- Drives the long, thin shaft that turns a robot's tool flange.
- Its pinion has 36 teeth of module 1.25, 10 mm wide, at a centre distance of 60 mm.
- Datum: the shaft's shoulder. From there a 9 mm seat runs 25 mm to the shaft's end, with a 3 × 3 × 16 key in its middle. The pinion's teeth lie 1 to 11 mm from the shoulder.
- A thrust washer, 12 × 24 mm, runs against the gear's face at the shoulder.
- Another wheel leaves a radius of 40.5 mm free round the shaft. Beyond 15 mm from the shoulder there is only a pocket 28 mm in diameter, which ends at 26.5 mm.
- Up to 6.3 N m and 1,400 rpm, both ways, in oil. 1,500 a year.

A centre distance of 60 mm with a 36-tooth pinion calls for 60 teeth. Their tips reach a radius of 38.75 mm, which clears the neighbouring wheel by 1.75 mm.

The load is light, 6.3 N m / 0.0375 m = 168 N at the teeth, so they are only as wide as the pinion's. Wear and noise decide the rest: 16MnCr5, hobbed, case-hardened, with bore and flanks ground.

A 22 mm hub fills the seat's whole 25 mm. It steadies the gear on a thin shaft, enters the pocket with 3 mm all round, and offers the thrust washer a hard face.

The bore is 0.01 mm under size. The gear is warmed to 150 °C and slid on over its key. An M4 set screw, 18 mm from the shoulder and opposite the keyway, keeps it there.

The model, in build123d:

```python
"""Shaft gear."""

from collections import namedtuple
from math import acos, atan2, cos, degrees, hypot, pi, radians, sin, tan
from types import SimpleNamespace as Sizes
from build123d import *

def polar(radius, angle, centre=(0, 0)):
    return centre[0] + radius * cos(radians(angle)), centre[1] + radius * sin(radians(angle))


def ring(d, count, start=0, centre=(0, 0)):
    """Points on a bolt circle."""
    return [polar(d / 2, start + 360 * k / count, centre) for k in range(count)]


LEAD = 0.5  # lead-in chamfers
PRESS = 0.02  # interference of gears and bearing rings
SNUG = 0.01  # that of the small ball bearings, which must keep their play, and of the small gears that are shrunk on
PITCH = {3: 0.5, 4: 0.7, 5: 0.8, 6: 1, 8: 1.25, 10: 1.5, 12: 1.75, 16: 2}
FINE = {10: 1, 12: 0.75, 16: 1.5}  # pitch of oil plugs (DIN 906), buttons and cable glands (EN 60423)
DRILL_POINT = 140
Gear = namedtuple("Gear", "module teeth start end")
BACKLASH = 0.04  # of the module, on each spur gear
KEY_OUT = {3: 1.2, 4: 1.5, 5: 2, 6: 2.5}  # DIN 6885: how far a key stands out of its shaft
KEY = Sizes(w=4, small=3, length=16, room=0.3)
WRIST_GEAR = Gear(1.25, 60, 1, 11)  # the long shafts turn at 1400 rpm at most; the inner one would whirl at about 5000
FRONT_GEAR = WRIST_GEAR._replace(teeth=48)  # one to one, from each long shaft to its hypoid pinion
GEAR_LENGTH = 25
SET_SCREW = (0, 18)
SHAFT_SEAT, TUBE_SEAT = 9, 22  # the stepped ends, for the gears
SMALL_LEAD = 0.3  # leaves their narrow shoulders a face


def belt(*circles):
    """The outline round circles (x, y, r), given anticlockwise."""
    ways = [degrees(atan2(b[1] - a[1], b[0] - a[0]) - acos((a[2] - b[2]) / hypot(b[0] - a[0], b[1] - a[1]))) for a, b in zip(circles, circles[1:] + circles[:1])]
    with BuildSketch() as outline:
        with BuildLine():
            for k, (a, b) in enumerate(zip(circles, circles[1:] + circles[:1])):
                middle = ways[k - 1] + (ways[k] - ways[k - 1]) % 360 / 2
                ThreePointArc(*(polar(a[2], way, a) for way in (ways[k - 1], middle, ways[k])))
                Line(polar(a[2], ways[k], a), polar(b[2], ways[k], b))
        make_face()
    return outline.face()


def patch(x0, x1, y0, y1, r):
    """A rectangle with round corners."""
    return belt((x1 - r, y1 - r, r), (x0 + r, y1 - r, r), (x0 + r, y0 + r, r), (x1 - r, y0 + r, r))


def pad(size, r, centre=(0, 0)):
    return patch(centre[0] - size[0] / 2, centre[0] + size[0] / 2, centre[1] - size[1] / 2, centre[1] + size[1] / 2, r)


def disc(d, centre=(0, 0)):
    return Face(Wire.make_circle(d / 2, Plane((*centre, 0))))


def figure(points):
    """A closed outline through points (x, y), or (x, y, r) where the corner is round."""
    with BuildSketch() as outline:
        with BuildLine():
            Polyline(*(p[:2] for p in points), close=True)
        make_face()
        for p in points:
            if len(p) > 2:
                fillet(outline.vertices().sort_by_distance((*p[:2], 0))[0], p[2])
    return outline.face()


def prism(outline, start, end, plane=Plane.XY):
    with BuildPart() as body:
        extrude(plane.offset(start) * outline, end - start, dir=plane.z_dir)
    return body.part


def revolved(points, plane=Plane.XY):
    """A section (r, z) turned about the plane's normal."""
    with BuildPart() as body:
        revolve(plane * (Plane.XZ * figure(points)), Axis(plane.origin, plane.z_dir))
    return body.part


Turned = namedtuple("Turned", "outside inside lead", defaults=[(), LEAD])


def section(piece):
    """The half section (r, z) of a turned piece, anticlockwise, with a lead-in on every outer corner."""
    low, high = piece.outside[0][1], piece.outside[-1][2]
    points = [(d / 2, z) for d, *ends in piece.outside for z in ends] + [(d / 2, z) for d, *ends in piece.inside or [(0, low, high)] for z in ends][::-1]
    broken = []
    for a, b, c in zip(points[-1:] + points, points, points[1:] + points[:1]):
        before, after = Vector(b) - Vector(a), Vector(c) - Vector(b)
        if b[0] and before.cross(after).Z > 0:
            size = min(piece.lead, before.length * 0.4, after.length * 0.4)
            broken += [tuple(Vector(b) - before.normalized() * size)[:2], tuple(Vector(b) + after.normalized() * size)[:2]]
        else:
            broken.append(b)
    return broken


Cut = namedtuple("Cut", "kind side level points size depth fine turn", defaults=[False, 0])


def spot(side, level, point=(0, 0)):
    """A place on a face, with z out of the face."""
    k = "XYZ".index(side[1])
    origin = [*point[:k], level, *point[k:]]
    return Plane(origin, x_dir=(0, 1, 0) if k == 0 else (1, 0, 0), z_dir=[int(side[0] + "1") * (i == k) for i in range(3)]).location


def spots(side, level, points):
    return [spot(side, level, point) for point in points]


def pilot_hole(cut):
    """Diameter and full depth of the drill for a hole."""
    if cut.kind == "tap":
        pitch = (FINE if cut.fine else PITCH)[cut.size]
        return round(cut.size - pitch + 0.01, 1), cut.depth + 2 * pitch
    return (round(cut.size, 1) - 0.15, cut.depth + 1) if cut.kind == "ream" else (cut.size, cut.depth)


def cutter(cut):
    """What one feature takes away, about its own place."""
    if cut.kind in ("face", "step"):
        return prism(pad(cut.size[:2], cut.size[2]) if isinstance(cut.size, tuple) else disc(cut.size), 0, cut.depth + LEAD)
    if cut.kind == "slot":
        reach = (cut.size[0] - cut.size[1]) / 2
        return prism(belt(*((*at, cut.size[1] / 2) for at in ring(2 * reach, 2, cut.turn - 90))), -cut.depth, 0)
    r = cut.size / 2
    if cut.kind in ("bore", "sink"):
        return prism(disc(cut.size), -cut.depth, LEAD)
    mouth = [(r, -LEAD), (r + LEAD, 0), (0, 0)] if cut.kind in ("seat", "ream") else [(r, 0), (0, 0)]
    if cut.kind == "seat":
        return revolved([(0, -cut.depth), (r, -cut.depth), *mouth])
    d, deep = pilot_hole(cut)
    tip = [(0, -deep - d / 2 / tan(radians(DRILL_POINT / 2))), (d / 2, -deep)]
    return revolved(tip + {"drill": [], "ream": [(r, -deep)], "tap": [(d / 2, -cut.depth), (r, -cut.depth)]}[cut.kind] + mouth)


def machine(cuts):
    """Takes the features out of the piece that is being built, set-up by set-up."""
    for side in dict.fromkeys(cut.side for cut in cuts):
        tools = [(cut, cutter(cut)) for cut in cuts if cut.side == side]
        add([place * tool for cut, tool in tools for place in spots(side, cut.level, cut.points)], mode=Mode.SUBTRACT)


def tip_d(gear):
    return gear.module * (gear.teeth + 2)


def flank(module, teeth, radius, thin=BACKLASH):
    """Half the angle that an involute tooth fills at a radius."""
    base = module * teeth / 2 * cos(radians(20))
    involute = lambda a: tan(a) - a
    return degrees((pi / 2 - thin) / teeth + involute(radians(20)) - involute(acos(min(base / radius, 1))))


def tooth_gaps(gear):
    """What the hob takes out of a blank; a tooth stands on +x."""
    m, z = gear.module, gear.teeth
    root, tip = m * (z / 2 - 1.25), m * (z / 2 + 1.1)
    foot = max(root, m * z / 2 * cos(radians(20)))
    sides = [[polar(r, way * (180 / z - flank(m, z, r))) for r in (root, foot, (foot + tip) / 2, tip)] for way in (-1, 1)]
    with BuildPart() as gap:
        with BuildSketch(Plane.XY.offset(gear.start)):
            with BuildLine():
                for side in sides:
                    ThreePointArc(*side[1:])
                    if foot > root:
                        Line(*side[:2])
                Line(sides[0][0], sides[1][0])
                ThreePointArc(sides[0][3], (tip, 0), sides[1][3])
            make_face()
        extrude(amount=gear.end - gear.start)
    return [Rot(0, 0, (k + 0.5) * 360 / z) * gap.part for k in range(z)]


def keyway_top(bore, key):
    return round(bore) / 2 + KEY_OUT[key] + KEY.room


def turned_part(piece, cuts=(), gear=None, key=0):
    """A turned blank, then its holes, its teeth and its keyway."""
    with BuildPart() as part:
        revolve(Plane.XZ * figure(section(piece)), Axis.Z)
        machine(cuts)
        if gear:
            add(tooth_gaps(gear), mode=Mode.SUBTRACT)
        if key:
            with Locations((0, 0, piece.outside[0][1])):
                Box(keyway_top(piece.inside[0][0], key), key, piece.outside[-1][2] - piece.outside[0][1], align=(Align.MIN, Align.CENTER, Align.MIN), mode=Mode.SUBTRACT)
    return part.part


def wrist_gear(gear, bore, hub, key_width, tight=SNUG):
    """Keyed, slid on at 150 C if it is tight, and kept against a shoulder by a set screw; on the tube a short neck bears on the bearing's inner ring."""
    back = [(hub, gear.end, GEAR_LENGTH - 1), (bore + 5, GEAR_LENGTH - 1, GEAR_LENGTH)] if bore == TUBE_SEAT else [(hub, gear.end, GEAR_LENGTH)]
    blank = Turned([(hub, 0, gear.start), (tip_d(gear), gear.start, gear.end), *back], [(bore - (PRESS if bore == TUBE_SEAT else tight), 0, GEAR_LENGTH)], SMALL_LEAD)
    return blank, [Cut("tap", "-X", -hub / 2, [SET_SCREW], 4, (hub - bore) / 2 + 2)], gear, key_width


SHAFT_GEAR, FRONT_SHAFT_GEAR = (wrist_gear(gear, SHAFT_SEAT, 22, KEY.small) for gear in (WRIST_GEAR, FRONT_GEAR))

result = turned_part(*SHAFT_GEAR)
```
